Boots and pallets will hit the corners of the vehicle's base plate. We want a kick plate on each, 240 a year.

Take as datum a point on the base plate's upper face, 78 mm inside the vehicle's end and 80 mm inside its side. x points to the end, y to the side. A rubber safety edge runs round the vehicle. Its inner faces lie at x = 48 and y = 50, joined by a 45 degree cut that takes 30 mm off each. The pad must not press on it.

A scanner hangs over the pad at x = 23, y = 32. It is 40 mm across, and its underside is 8 mm above the base plate. The base plate has M5 threads at (33, -40) and (-42, 35). Low frame plates begin at x = -67 and y = -95.

The scanner sets the thickness: 6 mm plate leaves 2 mm under it. S355 of that thickness, laser-cut and painted, takes kicks without bending.

The outer edges stop at x = 47 and y = 49, 1 mm short of the rubber. A 70 mm radius at the corner keeps the pad about 9 mm behind the edge's slanted stretch. Inward, the plate reaches x = -62 and y = -60, which clears the frame's plates, and a slanted edge cuts off the part towards the frame.

Two 5.5 mm holes match the threads. Both lie over 60 mm from the scanner's middle, so button heads there don't touch it. The pad is flat and has no handed features, so turned over it fits the mirrored corners too.

CAD program (build123d, mm):

```python
"""Corner pad. Kick plate on the base's corner; origin at half its thickness, 3 mm above the brief's datum."""

from build123d import *

CLEAR = {3: 3.4, 4: 4.5, 5: 5.5, 6: 6.6, 8: 9, 10: 11, 12: 13.5, 16: 17.5, 20: 22}  # ISO 273 medium
LENGTH = 2200
WIDTH = 1600
BASE_T = 6
BUMPER_T = 30
CORNER_AT = (722, 1020)  # the brief's datum, from the vehicle's middle
CORNER_PAD_HOLES = ((755, 980), (680, 1055))


def moved(points, x, y):
    return [(a + x, b + y) for a, b in points]


CUT = Mode.SUBTRACT


def outline(*points, mode=Mode.ADD):
    Polygon(*points, align=None, mode=mode)


def circles(points, d, mode=CUT):
    with Locations(*points):
        Circle(d / 2, mode=mode)


def round_off(sketch, points, r):
    fillet([sketch.vertices().sort_by_distance((x, y, 0))[0] for x, y in points], r)


x, y = WIDTH / 2 - BUMPER_T - 1 - CORNER_AT[0], LENGTH / 2 - BUMPER_T - 1 - CORNER_AT[1]
with BuildPart() as part:
    with BuildSketch() as plan:
        outline((x, -60), (x, y), (-62, y), (-62, 10), (10, -60))
        round_off(plan, [(x, y)], 70)
        circles(moved(CORNER_PAD_HOLES, -CORNER_AT[0], -CORNER_AT[1]), CLEAR[5])
    extrude(amount=BASE_T / 2, both=True)

result = part.part
```
